We need the body of a 500 mL receiver bottle for a disposable vacuum filter. Heights are from the bench.

A separate base closes it at height 11. The base is 48.4 mm in outer radius there, has a locating lip of 46.2 mm radius that rises 2 mm inside the body, and holds about 45 mL below the joint. The joint must be tight without adhesive.

The top is a GL45 neck: 45 mm thread, 4 mm pitch, right hand, 24 mm from rim to shoulder. Funnel and cap both seal on the rim through a flat silicone ring, 43 × 37 × 2 mm. A 17 mm spout hangs 9.5 mm into the neck, and air must pass round it.

The bottle sees 93 kPa of vacuum and is lifted full, about 7 N, in wet gloves. The contents must be visible, with marks every 50 mL. It is gamma sterilised and thrown away after use, so it must be cheap. Keep it under 150 mm high. Yearly need: 250,000.

Clear polystyrene is cheap and shows the level. The open heel decides the process: an injection mould's core can leave downward, so the neck gets a true bore, and a bush at the core's tip forms the rim with no parting line across it. In return the inside must narrow all the way up, which thickens the wall above the finger recesses.

The wall is 2 mm. At 93 kPa the hoop stress is only 0.093 × 47/2 = 2.2 MPa, but the wall must also resist buckling.

Two opposed recesses, about 26 mm high with their rounded edges, bring the grip down to 82 mm across. Their floors are 1.6 mm thick. The mould parts through them, so each half carries one set of raised marks.

On the rim stands a lip 0.6 mm wide and 0.5 mm high. It bites into the silicone, where the full rim would spread the same force over 2.3 mm. The neck's bore of 37.4 to 38 mm leaves about 10 mm round the spout. A small ridge under the heel melts in ultrasonic welding.

The model, in CadQuery:

```python
"""Bottle."""

from math import radians, sqrt, tan
import cadquery as cq

DRAFT, ROOT_BLEND = tan(radians(0.7)), 0.4
THREAD_R, ROOT_R, PITCH, TURNS = 22.5, 21, 4, 2  # GL45 x 4, right hand; neck (44.7) and caps (45.3) are both drawn at 45
DIRECTOR = 0.3
TICK_LONG, TICK_CREST, NUMBER_GAP, TOP_NUMBER_GAP = 7.5, 0.3, 13, 20
BOTTLE_WALL = 2
BOTTLE_TICK_PROUD = 0.35
BOTTLE_H = 132.3  # GL45 neck: 24 from shoulder to rim
LIP_R, LIP_W, LIP_H, LIP_FLANK = 20.2, 0.6, 0.5, 0.3  # a narrow lip on the rim sinks into the gasket
RIM_Z = BOTTLE_H - LIP_H
FOOT_R = 48.4
BASE_Z = 11
SHOULDER_R = 8
FLANK = (FOOT_R, BASE_Z), (47, 52), (41.8, 106.3)  # an arc from heel to shoulder
GRIP_WALL, THROAT_BLEND = 1.6, 5
BEAD_R, BEAD_Z, BEAD_H, NECK_Z, THREAD_FOOT = 23.3, 108.2, 1.4, 111.8, 114.5
THREAD_TOP = THREAD_FOOT + TURNS * PITCH
GRIP_FLOOR, GRIP_Z, GRIP_R, GRIP_SPAN, GRIP_BLEND = 41, 81.3, 19.3, 96, 6
BOTTLE_TICKS = 11.7, 19.2, 26.7, 34.2, 41.8, 49.6, 57.5, 65.6, 74.2, 83.8
LID_R = 115.9 / 2


def section(*corners):
    """A profile in the XZ plane through corners (r, z)."""
    return cq.Workplane("XZ").polyline(corners).close()


def director(r, z, high=DIRECTOR):
    """Corners of the ridge under a weld face, from the inside out."""
    return (r - high, z), (r, z - high), (r + high, z)


def both_sides(part):
    """The part and its copy half a turn about the bottle."""
    return part.union(part.rotate((0, 0, 0), (0, 0, 1), 180))


def ticks(flank, levels, proud):
    """Raised graduations on the front of a vessel whose outside is the arc through flank; the hundreds are split for their numbers."""
    wall = cq.Edge.makeThreePointArc(*[cq.Vector(*p) for p in flank])
    center, radius = wall.arcCenter(), wall.radius()
    rings = cq.Workplane("XZ")
    places = []
    for n, z in enumerate(levels, 1):
        r = center.x + sqrt(radius**2 - (z - center.y) ** 2)
        rings = rings.union(
            section((r + proud, z - TICK_CREST / 2), (r + proud, z + TICK_CREST / 2), (r - 0.4, z + 1), (r - 0.4, z - 1))
            .revolve(360, (0, 0), (0, 1))
        )
        reach = ((TOP_NUMBER_GAP if z == levels[-1] else NUMBER_GAP) + TICK_LONG) / 2
        places += [(0, z)] if n % 2 else [(-reach, z), (reach, z)]
    return rings.intersect(cq.Workplane("XZ").pushPoints(places).rect(TICK_LONG, TICK_CREST + 1).extrude(LID_R))


def grip(radius, run_out=0):
    """What a finger recess takes away: a round bar, bent about the bottle, with ball ends; or its lower half, drafted on upward by run_out."""
    if run_out:
        half = (
            cq.Sketch()
            .arc((0, -radius), (-radius / sqrt(2), -radius / sqrt(2)), (-radius, 0))
            .segment((-radius - run_out * DRAFT, run_out))
            .segment((0, run_out))
            .close()
            .assemble()
        )
    else:
        half = cq.Sketch().arc((0, -radius), (-radius, 0), (0, radius)).close().assemble()
    bend_r = GRIP_FLOOR + GRIP_R
    profile = cq.Workplane("XZ", origin=(bend_r, 0, GRIP_Z)).placeSketch(half)
    start = (0, 0, 0), (0, 0, 1), -GRIP_SPAN / 2
    bar = profile.revolve(GRIP_SPAN, (-bend_r, 0), (-bend_r, 1)).rotate(*start)
    end = profile.revolve(90, (0, 0), (0, 1)).rotate(*start)
    return bar.union(end).union(end.mirror("XZ"))


def bottle_form(inset, neck, neck_blend, recess):
    """The bottle as a solid, so far inside its outer face; neck is the line (r, z) from shoulder to rim."""
    heel, belly, shoulder = [(r - inset, z - drop * inset) for (r, z), drop in zip(FLANK, (0, 0, 1))]
    outline = cq.Sketch().arc(heel, belly, shoulder)
    for corner in (*neck, (0, RIM_Z), (0, BASE_Z)):
        outline = outline.segment(corner)
    outline = outline.close().assemble()
    for corner, radius in ((shoulder, SHOULDER_R - inset), (neck[0], neck_blend)):
        outline = outline.vertices(cq.NearestToPointSelector((*corner, 0))).fillet(radius).reset()
    blank = cq.Workplane("XZ").placeSketch(outline).revolve(360, (0, 0), (0, 1))

    # Finger recesses
    recesses = both_sides(recess)
    skin, tool = blank.shells().val(), recesses.val()

    def on_recess_rim(edge):
        """Whether an edge runs where a recess breaks through the skin."""
        middle = cq.Vertex.makeVertex(*edge.positionAt(0.5).toTuple())
        return middle.distance(skin) < 0.01 and middle.distance(tool) < 0.01

    return blank.cut(recesses).edges().filter(on_recess_rim).fillet(GRIP_BLEND - inset)


def bottle_outside():
    ramp = THREAD_R - ROOT_R
    neck = [(BEAD_R, BEAD_Z), (BEAD_R, BEAD_Z + BEAD_H), (ROOT_R, NECK_Z), (ROOT_R, THREAD_FOOT - ramp), (THREAD_R, THREAD_FOOT),
            (THREAD_R, THREAD_TOP), (ROOT_R, THREAD_TOP + ramp), (ROOT_R, RIM_Z)]
    form = bottle_form(0, neck, 2 * ROOT_BLEND, grip(GRIP_R))
    return form.union(both_sides(ticks(FLANK, BOTTLE_TICKS, BOTTLE_TICK_PROUD)))


def bottle_room():
    """The inside narrows all the way up: straight through the neck, and from the recesses' floors to the shoulder"""
    bore, throat_z = ROOT_R - BOTTLE_WALL, BEAD_Z - BOTTLE_WALL + 0.3
    neck = [(bore, throat_z), (bore - (RIM_Z - throat_z) * DRAFT, RIM_Z)]
    return bottle_form(BOTTLE_WALL, neck, THROAT_BLEND, grip(GRIP_R + GRIP_WALL, BOTTLE_H - GRIP_Z))


bottle = bottle_outside().cut(bottle_room())

# Sealing lip
inner, outer = LIP_R - LIP_W / 2, LIP_R + LIP_W / 2
bottle = bottle.union(
    section((inner - LIP_FLANK, RIM_Z), (outer + LIP_FLANK, RIM_Z), (outer, BOTTLE_H), (inner, BOTTLE_H))
    .revolve(360, (0, 0), (0, 1))
)

# The ridge that melts into the base
bottle = bottle.union(section(*director(FOOT_R - BOTTLE_WALL / 2, BASE_Z)).revolve(360, (0, 0), (0, 1)))

result = bottle
```
